- One of two front posts of a wheeled machine. They hold a shelf with its control box and the push handle.
- Datum: top of the front rail, a steel tube 40 mm deep front to back, on which the post is welded.
- The shelf's top is 755 mm above the datum. A cross bar meets the post's inner face and a shelf rail its back face, both flush with the top.
- A steel ring, 42 mm across and 15 mm wide, is welded to the outer face 552 mm up.
- Push handle: 738 mm up. A hard shove of 200 N is shared by both posts.
- A hoist on the shelf pulls each post upward with up to 200 N.
- Indoor sites, knocks. 800 a year.

The shove governs. If a post had to stand alone, 100 N at 738 mm would give 74 N m at its foot. A 30 × 30 × 3 mm square tube with rounded corners has a section modulus of 2,480 mm³, so it sees 30 MPa and its top moves 1.8 mm. The hoist's 200 N over 311 mm² adds less than 1 MPa.

Square tube gives flat faces for the cross bar, the shelf rail and the ring, so every joint is a plain butt or fillet weld. At 30 mm it leaves 5 mm of the 40 mm rail free at front and back for the weld at the foot. The 3 mm wall stands welding on three faces.

The material is S235, sawn square to 755 mm, with no holes.

The part in FreeCAD (millimetres):

```python
"""Post."""

import FreeCAD as App
import Part
from FreeCAD import Vector

RAIL_H = 20
WHEEL_D = 200
AXLE_Z = WHEEL_D / 2
DECK_Z = AXLE_Z + RAIL_H / 2
POST = 30
SHELF_Z = 865
POST_WALL, POST_R = 3, 4


def rounded_bar(w, h, length, radius):
    """An upright bar centred on the z axis, with its long edges rounded."""
    bar = Part.makeBox(w, h, length, Vector(-w / 2, -h / 2, 0))
    long_edges = [e for e in bar.Edges if abs(e.Length - length) < 1e-6]
    return bar.makeFillet(radius, long_edges)


w = POST
h = POST
length = SHELF_Z - DECK_Z
wall = POST_WALL
radius = POST_R

tube = rounded_bar(w, h, length, radius).cut(
    rounded_bar(w - 2 * wall, h - 2 * wall, length, radius - wall)
)

result = tube
Part.show(result)
```
